A spring can that helps to lift a charging arm swings between two fork plates. This part joins the can to its two pivots.
- Can: steel tube, 100 mm outside, 3 mm wall. The pivot axis crosses its centre line at a right angle.
- Fork plates: inner faces 142.4 mm apart. Each holds a bush whose flange, 20 mm across and 1 mm thick, lies on the inner face.
- Pivots: two shoulder screws, 12 mm shoulder, M10 thread 16 mm long, screwed in from outside. The shoulders must seat square.
- The springs pull with up to 4.5 kN along the can.
- The can swings a little at every charge, outdoors, for 400,000 charges.
- 300 a year.

A ring round the tube can take the pull without cutting into the can, which is full of spring. I cut it from 20 mm S355 plate with a 100.3 mm hole and weld it on.

The plate's thickness matches the 20 mm bush flange. Across the pivots the ring measures 140 mm, so between the two flanges it has 0.4 mm of play in all. That leaves almost 20 mm of steel beside the tube, enough for the 16 mm thread, tapped right through to the bore. Away from the pivots there's less to carry, and the ring narrows to 12 mm at top and bottom.

Laser cutting leaves a slightly slanted edge at this thickness, and a shoulder seated on that would bend its screw. So the two pivot faces are cut with stock, milled flat and parallel, and then tapped.

The model, in FreeCAD:

```python
"""Trunnion collar."""

import FreeCAD as App
import Part
from FreeCAD import Vector

SEAM = 0.3  # play of a tube in the plate that is welded round it
HELPER_CAN = dict(d=100, start=-382, end=110, rod=585, outer=dict(d=90, wire=9, coils=26, free=870), inner=dict(d=68, wire=7, coils=35, free=860))
COLLAR = (140, 124)
COLLAR_T = 20


def both_sides(*corners):
    """Corners from the bottom up on the right, and their images on the left."""
    return (*corners, *[(-x, y) for x, y in reversed(corners)])


def upright_edges(shape, x):
    return [e for e in shape.Edges
            if e.BoundBox.ZLength > COLLAR_T / 2 and abs(abs(e.CenterOfMass.x) - x) < 0.001]


def collar_blank():
    corners = both_sides((28, -COLLAR[1] / 2), (COLLAR[0] / 2, -24), (COLLAR[0] / 2, 24), (28, COLLAR[1] / 2))
    points = [Vector(x, y, 0) for x, y in corners]
    outline = Part.makePolygon(points + points[:1])
    blank = Part.Face(outline).extrude(Vector(0, 0, COLLAR_T))
    blank = blank.makeFillet(30, upright_edges(blank, 28))
    blank = blank.makeFillet(20, upright_edges(blank, COLLAR[0] / 2))
    return blank.cut(Part.makeCylinder((HELPER_CAN["d"] + SEAM) / 2, COLLAR_T))


rod_length = COLLAR[0] + 2
rod = Part.makeCylinder(10 / 2, rod_length, Vector(-rod_length / 2, 0, COLLAR_T / 2), Vector(1, 0, 0))

result = collar_blank().cut(rod)
Part.show(result)
```
